Two cast covers, with mirrored rims, close the belt rooms in a welding robot's forearm. Each needs a seal against dust and splashes, to IP54.

The datum is the wrist axis; x runs forward, z up.
- The rim's outer edge is the tangent outline round these circles (x, z, radius; minus means hollow): (0, 0, 64), (−22, 144, −80), (−256, 45, 60), (−378, 75, 30), (−443, 63, 16), (−443, 38, 16), (−275, −58, −80), (−108, −80, −55).
- The rim is 11 mm wide.
- M4 screws pass at (−451, 69), (−451, 31), (−256, 99.5), (−275, 27.5), (−32, 59), (−53, −39.5) and (57.5, −10).
- Metal sleeves round the screws, 5.6 mm in diameter, stop the cover 1 mm from the rim.
- The cover is a light casting and must not bow between screws.
- It comes off for belt service.

Two per robot, 1,000 a year.

Seven screws hold a cover more than half a metre long, so some of them are far apart. A hard seal would bow the light casting between them. I choose closed-cell EPDM foam: it seals at a low pressure and doesn't soak up water.

The sheet is 1.5 mm thick. The sleeves stop the cover at 1 mm, which squeezes the foam by a third whatever the screws' torque.

The outer edge follows the rim. The band is 12 mm wide, 1 mm more than the rim, and the spare lies on the inside. Where the ring is laid up to 1 mm too far out, it still covers the whole land; where it lies 1 mm too far in, the outer 1 mm of the land is bare and the other 10 mm still seal. The 4.5 mm screw holes lie near the middle of the band, and the foam stretches round the 5.6 mm sleeves.

One steel-rule die cuts the ring and its holes from sheet. The flat sheet can face either way, so one part serves both the left and the right cover when turned over.

The model, in build123d:

```python
"""Gasket."""

import math
from typing import NamedTuple
from build123d import *

DRAFT = 1.2
CLEAR = {3: 3.4, 4: 4.5, 5: 5.5, 6: 6.6, 8: 9, 10: 11, 12: 13.5}
WAYS = {"+X": (1, 0, 0), "-X": (-1, 0, 0), "+Y": (0, 1, 0), "-Y": (0, -1, 0), "+Z": (0, 0, 1), "-Z": (0, 0, -1)}


def point(axis, level, u=0, v=0):
    """A point at a level along an axis; u and v are the other two coordinates in their order."""
    return Vector({"X": (level, u, v), "Y": (u, level, v), "Z": (u, v, level)}[axis[-1]])


def polar(radius, angle, centre=(0, 0)):
    return centre[0] + radius * math.cos(math.radians(angle)), centre[1] + radius * math.sin(math.radians(angle))


def corners(points, radius=0):
    """An outline from its corners (u, v) or (u, v, radius), as a chain of circles (u, v, r); r is negative in a hollow."""
    if sum(a[0] * b[1] - a[1] * b[0] for a, b in zip(points, [*points[1:], points[0]])) < 0:
        points = points[::-1]
    chain = []
    for before, here, after in zip([points[-1], *points], points, [*points[1:], points[0]]):
        r, p = here[2] if len(here) > 2 else radius, Vector(here[:2])
        a, b = (Vector(before[:2]) - p).normalized(), (Vector(after[:2]) - p).normalized()
        c = p + (a + b) * (r / abs(a.cross(b).Z)) if r else p
        chain.append((c.X, c.Y, math.copysign(r, b.cross(a).Z)))
    return chain


def box(u0, u1, v0, v1, radius=0):
    return corners([(u0, v0), (u1, v0), (u1, v1), (u0, v1)], radius)


def disc(d, centre=(0, 0)):
    return [(*centre, d / 2)]


def slot(a, b, width):
    return [(*a, width / 2), (*b, width / 2)]


def grown(chain, by):
    return [(u, v, r + by) for u, v, r in chain]


def arcs(chain):
    """Start, middle and end of the arc that each circle of a chain gives to the outline; tangents join them."""
    heads = [math.degrees(math.atan2(b[1] - a[1], b[0] - a[0]) + math.asin((a[2] - b[2]) / math.dist(a[:2], b[:2])))
             for a, b in zip(chain, [*chain[1:], chain[0]])]
    out = []
    for (u, v, r), come, go in zip(chain, [heads[-1], *heads], heads):
        sweep = (go - come) % 360 if r > 0 else -((come - go) % 360)
        out.append([polar(r, come + sweep * f - 90, (u, v)) for f in (0, 0.5, 1)])
    return out


def outline(chain, lay):
    """The face inside a chain; lay turns (u, v) into a point."""
    if len(chain) == 1:
        (u, v, r), = chain
        middle, east, north = lay(u, v), lay(u + 1, v), lay(u, v + 1)
        return Face(Wire.make_circle(r, Plane(middle, x_dir=east - middle, z_dir=(east - middle).cross(north - middle))))
    bends, edges = arcs(chain), []
    for bend, following, circle in zip(bends, [*bends[1:], bends[0]], chain):
        if abs(circle[2]) > 1e-6:
            edges.append(Edge.make_three_point_arc(*(lay(*p) for p in bend)))
        edges.append(Edge.make_line(lay(*bend[2]), lay(*following[0])))
    return Face(Wire(edges))


def sketch(axis, level, chain):
    return outline(chain, lambda u, v: point(axis, level, u, v))


def pad(axis, chain, low, high, mode=Mode.ADD, parting=None, edge=(0, 0), draft=DRAFT):
    """Extrudes a chain from low to high. With a parting it is drafted away from that level; edge rounds its two ends."""
    with BuildPart() as made:
        if parting is None:
            extrude(sketch(axis, low, chain), high - low, dir=WAYS["+" + axis])
        else:
            levels = [low, *([parting] if low < parting < high else []), high]
            loft([sketch(axis, h, grown(chain, -abs(h - parting) * math.tan(math.radians(draft)))) for h in levels], ruled=True)
        for end, radius in zip((0, -1), edge):
            if radius:
                fillet(made.faces().sort_by(getattr(Axis, axis))[end].edges(), radius)
    add(made.part, mode=mode)


def bevelled(profile):
    """A profile (r, h) with its chamfers cut: a third number is a radius, or a chamfer if it is negative."""
    out = []
    for before, here, after in zip([profile[-1], *profile], profile, [*profile[1:], profile[0]]):
        if len(here) > 2 and here[2] < 0:
            p = Vector(here[:2])
            out += [tuple(p - (Vector(q[:2]) - p).normalized() * here[2])[:2] for q in (before, after)]
        else:
            out.append(here)
    return out


def round_body(axis, profile, centre=(0, 0)):
    half = outline(corners(bevelled(profile)), lambda r, h: point(axis, h, centre[0] + r, centre[1]))
    return Solid.revolve(half, 360, Axis(point(axis, 0, *centre), WAYS["+" + axis[-1]]))


def machine(*cuts):
    """Takes the features off the piece that is being built."""
    for cut in cuts:
        if cut.kind in ("skim", "pocket"):
            pad(cut.side[1], box(*cut.spots) if cut.kind == "skim" else cut.spots, *sorted((cut.top, cut.floor)), Mode.SUBTRACT)
        elif cut.kind == "slot":
            pad(cut.side[1], slot(*cut.spots, cut.d), *sorted((cut.top, cut.floor)), Mode.SUBTRACT)
        else:
            with Locations(*(point(cut.side, 0, *spot) for spot in cut.spots)):
                add(round_body(cut.side, cut.profile()), mode=Mode.SUBTRACT)


RIM = 11
GASKET_T = 1.5
NOSE_D = 128
SIDE = [(0, 0, NOSE_D / 2), (-22, 144, -80), (-256, 45, 60), (-378, 75, 30), (-443, 63, 16), (-443, 38, 16), (-275, -58, -80), (-108, -80, -55)]
COVER_SPOTS = [(-451, 69), (-451, 31), (-256, 99.5), (-275, 27.5), (-32, 59), (-53, -39.5), (57.5, -10)]


class Flat(NamedTuple):
    """A flat blank: its outline and the chains that are cut out of it, lying from `level` up along `axis`."""
    axis: str
    level: float
    thickness: float
    chain: list
    holes: list = []


def round_holes(spots, d):
    return [disc(d, spot) for spot in spots]


def plate(flat, *cuts):
    with BuildPart() as part:
        pad(flat.axis, flat.chain, flat.level, flat.level + flat.thickness)
        for hole in flat.holes:
            extrude(sketch(flat.axis, flat.level, hole), flat.thickness, dir=WAYS["+" + flat.axis], mode=Mode.SUBTRACT)
        machine(*cuts)
    return part.part


GASKET = Flat("Y", -GASKET_T / 2, GASKET_T, SIDE, [grown(SIDE, -RIM - 1), *round_holes(COVER_SPOTS, CLEAR[4])])

result = plate(GASKET)
```
